This cap closes the rod end of an electric cylinder, guides the rod and bolts to the customer's machine. Datum: barrel joint at z = 0, with z toward the rod's tip.

- Barrel: 75 mm square, corner radius 9.25; seat 63.5 H7, 4.5 deep; M8 threads on a 56.5 square; two keyways in the bore, 10.3 wide and reaching 35 from the axis, run out at the joint for the cap to close
- Four hollow bolts: M8 shank 26 long, head 13 diameter x 24, tightened to 14 N m; heads must end below z = 34, and an M8 thread in each head takes the machine's screw
- Machine face at z = 34, centred on a 45 mm collar reaching z = 59
- Rod 28 mm; two bushes 32 x 20, end to end from z = 5; wiper 38 x 7 in a 7.5 groove
- Bumper 36 mm, bead 37.2 x 1.4, back at z = 5, facing the barrel
- Switches enter the barrel's T-slots from this end: 15.8 either side of each face's middle, 6.6 wide, 5 deep
- 2,500 N both ways; dry hall; 2,000 a year

Bosses, wells and a deep hollow would be long milling, and 2,000 a year can carry a die, so I cast it in A380 and turn only what fits.

The 63.47 mm spigot centres the cap in the barrel, and the 32 mm bush bore is turned true to it. The bushes sit in a central boss with a wall of about 5 mm. A ring-shaped hollow between boss and outer wall keeps the casting even.

Four round lobes carry the bolts, joined to the body by webs. Each bolt sits in a 14 mm well, 24.5 deep, which leaves 9.5 mm under the head and sinks it 0.5 mm below the machine's face. At 14 N m a bolt pulls 8.75 kN. On about 61 mm² of seat that is 140 MPa, so the wells are counterbored flat after casting.

The thin rim over the barrel joint, 72 mm across, closes the keyways. It is notched at all eight T-slots, 0.3 mm clear at the top and, with the draft, 0.2 mm at the barrel, so a switch slides straight in.

CAD program (build123d, mm):

```python
"""Front cap."""

import math
from build123d import *

STOCK = 0.6  # on the machined faces of die castings
DRAFT = 0.8  # outer walls of die castings
CORE_DRAFT = 1.5
FRAME = 75
BOLT_SQUARE = 56.5
LOBE_R = (FRAME - BOLT_SQUARE) / 2
BARREL_SEAT_D = 63.5
SPIGOT_PLAY = 0.03
SLOT_X = 15.8
SLOT_W, SLOT_DEPTH = 6.6, 5
CORNERS = [(sx * BOLT_SQUARE / 2, sy * BOLT_SQUARE / 2) for sx, sy in ((1, 1), (-1, 1), (-1, -1), (1, -1))]
FRONT_CAP_L = 34
SPIGOT_D = BARREL_SEAT_D - SPIGOT_PLAY
SPIGOT_BORE = 57
SPIGOT_L = 4
BOLT_WELL_D, BOLT_WELL_L, BOLT_HOLE = 14, 24.5, 9  # cored, then counterbored and drilled
COLLAR_D, COLLAR_L = 45, 25
NOSE_FLANGE_D, NOSE_FLANGE_L, NOSE_D, NOSE_L = 72, 3.5, 64, 23
NOSE_WEB = 12
SLOT_WAY_PLAY = 0.3  # the front cap's rim is notched at each T-slot, so that a switch slides in
BUMPER_D = 36
FRONT_BUMPER_SEAT = 9
BEAD_GROOVE_D = 37.4
BEAD_GROOVE_L = 1.6
BUSH_D, BUSH_L, BUSHES, BUSH_Z = 32, 20, 2, FRONT_BUMPER_SEAT - SPIGOT_L  # ISO 3547
BUSH_END_Z = BUSH_Z + BUSHES * BUSH_L
WIPER_D = 38
WIPER_GROOVE_L = 7.5
WIPER_LIP_D = 35
WIPER_LIP_L = 2
WIPER_Z = FRONT_CAP_L + COLLAR_L - WIPER_LIP_L - WIPER_GROOVE_L
LAND_D = 30  # between bush and wiper
LOW = (Align.CENTER, Align.CENTER, Align.MIN)


def slope(length, angle):
    return length * math.tan(math.radians(angle))


def chamfered(rows):
    """The (diameter, z) corners of a turned outline, with its chamfers cut."""
    points = []
    for k, (d, z, *chamfer_size) in enumerate(rows):
        if not any(chamfer_size):
            points.append((d, z))
            continue
        for other in (rows[k - 1], rows[(k + 1) % len(rows)]):
            part = chamfer_size[0] / math.hypot((other[0] - d) / 2, other[1] - z)
            points.append((d + (other[0] - d) * part, z + (other[1] - z) * part))
    return points


def half_section(rows):
    """A turned outline as a face to revolve about z."""
    return Face(Wire.make_polygon([(d / 2, 0, z) for d, z in chamfered(rows)]))


def cored_well(well_d, hole_d, mouth, seat, end):
    """A cast screw well from mouth to seat, and its hole on to end; both are drafted."""
    rows = [(0, mouth), (well_d + slope(2 * abs(seat - mouth), 1), mouth), (well_d, seat), (hole_d + slope(2 * abs(end - seat), 1), seat), (hole_d, end), (0, end)]
    return Solid.revolve(half_section(rows), 360, Axis.Z)


def cored_bolt_well(mouth, seat, end):
    """The well of a hollow bolt as cast, with stock on its walls and seat."""
    return cored_well(BOLT_WELL_D - 3 * STOCK, BOLT_HOLE - 2 * STOCK, mouth, seat + math.copysign(STOCK, mouth - seat), end)


def front_cap_casting():
    face, tip, rear = FRONT_CAP_L + STOCK, FRONT_CAP_L + COLLAR_L + STOCK, -SPIGOT_L - STOCK
    with BuildPart() as cap:
        body = [(0, rear), (SPIGOT_D + 0.8, rear), (SPIGOT_D + 1.2, -STOCK), (NOSE_FLANGE_D, -STOCK), (NOSE_FLANGE_D - 0.4, NOSE_FLANGE_L, 0.8), (NOSE_D, NOSE_FLANGE_L, 1),
                (NOSE_D - 0.8, NOSE_L, 2), (COLLAR_D + 3, face - 1), (COLLAR_D + 1.6, face + 1), (COLLAR_D + 0.6, tip), (0, tip)]
        revolve(half_section(body), Axis.Z)
        with BuildSketch(Plane.XY.offset(NOSE_FLANGE_L)):  # ways into the T-slots
            with PolarLocations(FRAME / 2, 4):
                with Locations((0, SLOT_X), (0, -SLOT_X)):
                    RectangleRounded(2 * (SLOT_DEPTH + SLOT_WAY_PLAY), SLOT_W + 2 * SLOT_WAY_PLAY, 1)
        extrude(amount=-NOSE_FLANGE_L - STOCK, taper=CORE_DRAFT, mode=Mode.SUBTRACT)
        with BuildSketch(Plane.XY.offset(-STOCK)):  # webs out to the lobes
            with PolarLocations(BOLT_SQUARE / 2, 4, 45):
                Rectangle(BOLT_SQUARE * (math.sqrt(2) - 1), NOSE_WEB)
        extrude(amount=face + STOCK, taper=4)
        with Locations(*[(x, y, -STOCK) for x, y in CORNERS]):
            Cone(LOBE_R, LOBE_R - slope(face + STOCK, DRAFT), face + STOCK, align=LOW)
        hollow = [(BUMPER_D + 5, rear), (SPIGOT_BORE, rear), (SPIGOT_BORE - 1.8, NOSE_L - 1.5, 1.5), (BUMPER_D + 9, FRONT_CAP_L - 5.5), (BUMPER_D + 6.6, FRONT_CAP_L - 5.5, 0.4)]
        revolve(half_section(hollow), Axis.Z, mode=Mode.SUBTRACT)
        core = [(0, rear), (BUMPER_D - 0.8, rear), (BUMPER_D - 1.2, BUSH_Z - STOCK), (BUSH_D - 0.5, BUSH_Z - STOCK), (BUSH_D - 1.7, BUSH_END_Z - STOCK), (LAND_D - 0.9, BUSH_END_Z - STOCK),
                (LAND_D - 1.3, WIPER_Z + STOCK), (WIPER_LIP_D - 1.3, WIPER_Z + STOCK), (WIPER_LIP_D - 0.6, tip), (0, tip)]
        revolve(half_section(core), Axis.Z, mode=Mode.SUBTRACT)
        with Locations(*CORNERS):
            add(cored_bolt_well(face, FRONT_CAP_L - BOLT_WELL_L, -STOCK), mode=Mode.SUBTRACT)
    return cap.part


FRONT_CAP_TIP = FRONT_CAP_L + COLLAR_L
FRONT_CAP_SPIGOT = [(SPIGOT_D - 3, -SPIGOT_L), (SPIGOT_D, -SPIGOT_L, 0.6), (SPIGOT_D, 0), (1.5 * FRAME, 0)]
FRONT_CAP_BORE = [(BUMPER_D + 3, -SPIGOT_L), (BUMPER_D, -SPIGOT_L, 0.5), (BUMPER_D, BUSH_Z), (BUSH_D, BUSH_Z, 0.5), (BUSH_D, BUSH_END_Z), (LAND_D, BUSH_END_Z), (LAND_D, WIPER_Z)]
FRONT_CAP_COLLAR = [(COLLAR_D - 4, FRONT_CAP_TIP), (COLLAR_D, FRONT_CAP_TIP, 1), (COLLAR_D, FRONT_CAP_L), (1.5 * FRAME, FRONT_CAP_L)]
FRONT_CAP_MOUTH = [(WIPER_LIP_D + 3, FRONT_CAP_TIP), (WIPER_LIP_D, FRONT_CAP_TIP, 0.5), (WIPER_LIP_D, WIPER_Z), (LAND_D, WIPER_Z)]

with BuildPart() as cap:
    add(front_cap_casting())
    revolve(half_section([*FRONT_CAP_SPIGOT[::-1], *FRONT_CAP_BORE, *FRONT_CAP_MOUTH[-2::-1], *FRONT_CAP_COLLAR]), Axis.Z, mode=Mode.INTERSECT)
    with Locations((0, 0, WIPER_Z)):
        Cylinder(WIPER_D / 2, WIPER_GROOVE_L, align=LOW, mode=Mode.SUBTRACT)
    with Locations((0, 0, BUSH_Z - BEAD_GROOVE_L)):
        Cylinder(BEAD_GROOVE_D / 2, BEAD_GROOVE_L, align=LOW, mode=Mode.SUBTRACT)
    with Locations(*[(x, y, FRONT_CAP_L) for x, y in CORNERS]):
        CounterBoreHole(BOLT_HOLE / 2, BOLT_WELL_D / 2, BOLT_WELL_L, FRONT_CAP_L)

result = cap.part
```
